- Body of an air cylinder: houses the piston, guides the rod, carries the unit.
- Datum: front face and rod axis; x rearward, z up. Sizes in mm.
- Piston: 50 bore, 21 long with bumpers, travels 86.
- Rear cap: 61 square, spigot 4.5 long, M6 screws on a 48 square.
- Rod 16; bush 18 × 20; seal 16 × 22 × 5.
- Carrier: M8 at x 32 and 88, y ±22, seats at z 40.5.
- Bracket on face y −22, clear to x 30 up to z 18. M8 at (x, z): (9, 22), (−5.5, −22), (23.5, −22). Dowels 6: (21, 22), (9, −22).
- Rack ahead of the front face, down to z −11.
- On top: G1/8 elbow at x 19; M4 clamp screw at x 117, y −22.
- On face y 30.5: M5 at (x, z): (16, 22), (122.5, −22).
- 8 bar, damp air; 5.4 kN on the front wall.
- At most 1 kg; 200 a year.

The 1 kg limit points to aluminium: about 297 cm³ of 6061-T6 weighs 0.80 kg. The block is milled from bar. Its barrel is honed to 50.05 mm, and hard anodising closes it to 50.025 mm and gives the seals a hard track.

The bracket face at y −22 cuts inside the bore's 25 mm radius, so the bore starts behind it, at x 31.5. Adding 21 for the piston, 86 of travel and 4.5 for the spigot gives 143 mm. A 61 mm square leaves 5.5 mm of wall beside the barrel and matches the cap.

Four lugs, 10 mm high, reach the carrier without a thicker block. A foot 12 mm long takes the bracket screw ahead of the front face; at 14.5 mm high it stays 5 mm below the rack.

Front air runs through a drilling 18.5 mm above the rod axis, threaded M8 × 1 for a plug. A recess in the bore's floor lets it inside the seated bumper.

The model, in build123d:

```python
"""Block.

x runs rearward from the front face, z up from the underside; the rod axis, the brief's z = 0, lies at z = 30.5 here.
"""

from collections import namedtuple
from math import radians, tan
from build123d import *

Bore = namedtuple("Bore", "d depth drill drilled mouth pitch", defaults=[None])
DRILL_POINT = 140
G18_D, G18_PITCH = 9.728, 0.907  # ISO 228 G1/8
BLOCK_L = 143
SIDE = 61  # width and height of block and cap
AXIS_Z = SIDE / 2
FOOT_L, FOOT_H = 12, 14.5
LUG_W, LUG_H = 17, 10
LUG_X, LUG_PITCH = 32, 56
LUG_Y = (SIDE - LUG_W) / 2
LUGS = [(x, y) for x in (LUG_X, LUG_X + LUG_PITCH) for y in (-LUG_Y, LUG_Y)]
LUG_HOLE = Bore(8, 12, 6.8, 14, 8.6, 1.25)  # M8 for the host's screws, ending 1.9 short of the side step's wall
STEP_Y, STEP_L = -LUG_Y, 30  # a face for a bracket of the host
STEP_TOP_X = LUG_X - LUG_W / 2
STEP_SLOPE, STEP_R = 35, 8
STEP_KNEE_Z = SIDE - (STEP_L - STEP_TOP_X) / tan(radians(STEP_SLOPE))
ROW_PITCH = 44
ROW_LOW, ROW_HIGH = AXIS_Z - ROW_PITCH / 2, AXIS_Z + ROW_PITCH / 2
COLUMN_X, COLUMN_PITCH = 9, 14.5
STEP_SCREWS = [(COLUMN_X, ROW_HIGH), (COLUMN_X - COLUMN_PITCH, ROW_LOW), (COLUMN_X + COLUMN_PITCH, ROW_LOW)]
STEP_DOWELS = [(21, ROW_HIGH), (COLUMN_X, ROW_LOW)]
STEP_HOLE = Bore(8, 12, 6.8, 14.5, 8.6, 1.25)
DOWEL_HOLE = Bore(6, 10, 5.8, 11, 6.6)  # H7 for ISO 2338 dowels
FLANK_SCREWS = [(16, ROW_HIGH), (122.5, ROW_LOW)]
FLANK_HOLE = Bore(5, 8, 4.2, 10, 5.4, 0.8)
CLAMP_AT = (117, -LUG_Y)
CLAMP_HOLE = Bore(4, 9, 3.3, 10.5, 4.4, 0.7)
BORE_D, BORE_FLOOR = 50, 31.5
BARREL_D = BORE_D + 0.05  # honed within 0.015; the hard anodising closes it by 0.025, to 50 H9
LEAD_L, LEAD_ANGLE = 1, 30  # lead-in of the barrel
LEAD_RISE = LEAD_L * tan(radians(LEAD_ANGLE))
ROD_WAY_D = 16.6
BUSH_D = 18
BUSH_X = 8  # close behind the rod seal; the seat's free end holds grease
GLAND_D, GLAND_W = 22, 5  # groove of a 16 x 22 rod seal
GLAND_LIP_D, GLAND_LIP = 19, 1.5
CHAMFER, EDGE = 0.5, 0.3
SEAT_LEAD = 0.3  # left by a 118 degree point
SEAT_DRILL, SEAT_UNREAMED = BUSH_D - 0.25, 0.5
PORT_X = 19
PORT_HOLE = Bore(G18_D, 7.5, 8.8, 10.5, 10, G18_PITCH)
DUCT_Z = 49
DUCT_HOLE = Bore(8, 10.5, 7, BORE_FLOOR + 1, 8.6, 1)  # M8 x 1 for a DIN 906 plug; joins the front port to the bore
BYPASS_D, BYPASS_DEPTH, BYPASS_R = 11, 1.5, 16.5  # lets the air inside the seated bumper
CAP_PATTERN = 48
CAP_SCREWS = [(y * CAP_PATTERN / 2, z * CAP_PATTERN / 2) for y, z in ((-1, -1), (1, -1), (1, 1), (-1, 1))]
CAP_HOLE = Bore(6, 15, 5, 16.5, 6.6, 1)
DOWN = (Align.CENTER, Align.CENTER, Align.MAX)


def on_axis(x, y=0, z=0, way=1):
    """Lays a round piece's z along the bore, toward the rear (way 1) or the front (way -1)."""
    return Location((x, y, AXIS_Z + z), (0, 90 * way, 0))


def half_section(*points):
    """The (radius, z) outline of a round piece."""
    with BuildSketch(Plane.XZ) as section:
        with BuildLine():
            Polyline(*points, close=True)
        make_face()
    return section.sketch


def drilled(hole):
    """What drill, countersink and tap or reamer take out, from z = 0 downward."""
    r, core, mouth = hole.d / 2, hole.drill / 2, hole.mouth / 2
    point = core / tan(radians(DRILL_POINT / 2))
    with BuildPart() as cut:
        revolve(half_section((0, 0), (mouth, 0), (r, r - mouth), (r, -hole.depth), (core, -hole.depth),
                             (core, -hole.drilled), (0, -hole.drilled - point)), Axis.Z)
    return cut.part


def step_outline():
    """The side step in x and z."""
    with BuildSketch() as outline:
        with BuildLine():
            Polyline((-FOOT_L, 0), (STEP_L, 0), (STEP_L, STEP_KNEE_Z), (STEP_TOP_X, SIDE), (-FOOT_L, SIDE), close=True)
        make_face()
        fillet(outline.vertices().sort_by_distance((STEP_L, STEP_KNEE_Z, 0))[0], STEP_R)
    return outline.sketch


with BuildPart() as block:
    with BuildSketch(Plane.XZ):
        Rectangle(BLOCK_L, SIDE, align=Align.MIN)
        Rectangle(FOOT_L, FOOT_H, align=(Align.MAX, Align.MIN))
    extrude(amount=SIDE / 2, both=True)
    extrude(Plane.XZ.offset(-STEP_Y) * step_outline(), amount=SIDE / 2 + STEP_Y, dir=(0, -1, 0), mode=Mode.SUBTRACT)

    with BuildSketch(Plane.XY.offset(SIDE)):
        with Locations(*LUGS):
            Circle(LUG_W / 2)
        with Locations(*[(x, y * (1 + LUG_W / 4 / LUG_Y)) for x, y in LUGS]):
            Rectangle(LUG_W, LUG_W / 2)
    extrude(amount=LUG_H)
    ends = block.faces().sort_by(Axis.X)
    chamfer(ends[0].edges() + ends[-1].edges() + block.edges().group_by(Axis.Z)[-1], EDGE)

    # Barrel, bush seat and seal groove, on one axis
    r, seat, way, lip = BARREL_D / 2, BUSH_D / 2, ROD_WAY_D / 2, GLAND_LIP_D / 2
    barrel = half_section(
        (0, 0), (lip + CHAMFER, 0), (lip, CHAMFER), (lip, GLAND_LIP), (GLAND_D / 2, GLAND_LIP),
        (GLAND_D / 2, GLAND_LIP + GLAND_W), (way, GLAND_LIP + GLAND_W), (way, BUSH_X),
        (SEAT_DRILL / 2, BUSH_X), (SEAT_DRILL / 2, BUSH_X + SEAT_UNREAMED), (seat, BUSH_X + SEAT_UNREAMED),
        (seat, BORE_FLOOR - SEAT_LEAD), (seat + CHAMFER, BORE_FLOOR), (r, BORE_FLOOR), (r, BLOCK_L - LEAD_L),
        (r + LEAD_RISE, BLOCK_L), (0, BLOCK_L))
    revolve(on_axis(0) * barrel, Axis((0, 0, AXIS_Z), (1, 0, 0)), mode=Mode.SUBTRACT)
    with Locations(on_axis(BORE_FLOOR, 0, BYPASS_R)):
        Cylinder(BYPASS_D / 2, BYPASS_DEPTH, align=DOWN, mode=Mode.SUBTRACT)

    for hole, outward, places in (
        (LUG_HOLE, (0, 0, 1), [(x, y, SIDE + LUG_H) for x, y in LUGS]),
        (PORT_HOLE, (0, 0, 1), [(PORT_X, 0, SIDE)]),
        (CLAMP_HOLE, (0, 0, 1), [(*CLAMP_AT, SIDE)]),
        (STEP_HOLE, (0, -1, 0), [(x, STEP_Y, z) for x, z in STEP_SCREWS]),
        (DOWEL_HOLE, (0, -1, 0), [(x, STEP_Y, z) for x, z in STEP_DOWELS]),
        (FLANK_HOLE, (0, 1, 0), [(x, SIDE / 2, z) for x, z in FLANK_SCREWS]),
        (DUCT_HOLE, (-1, 0, 0), [(0, 0, DUCT_Z)]),
        (CAP_HOLE, (1, 0, 0), [(BLOCK_L, y, AXIS_Z + z) for y, z in CAP_SCREWS]),
    ):
        cut = drilled(hole)
        with Locations(*[Plane(place, z_dir=outward) for place in places]):
            add(cut, mode=Mode.SUBTRACT)

result = block.part
```
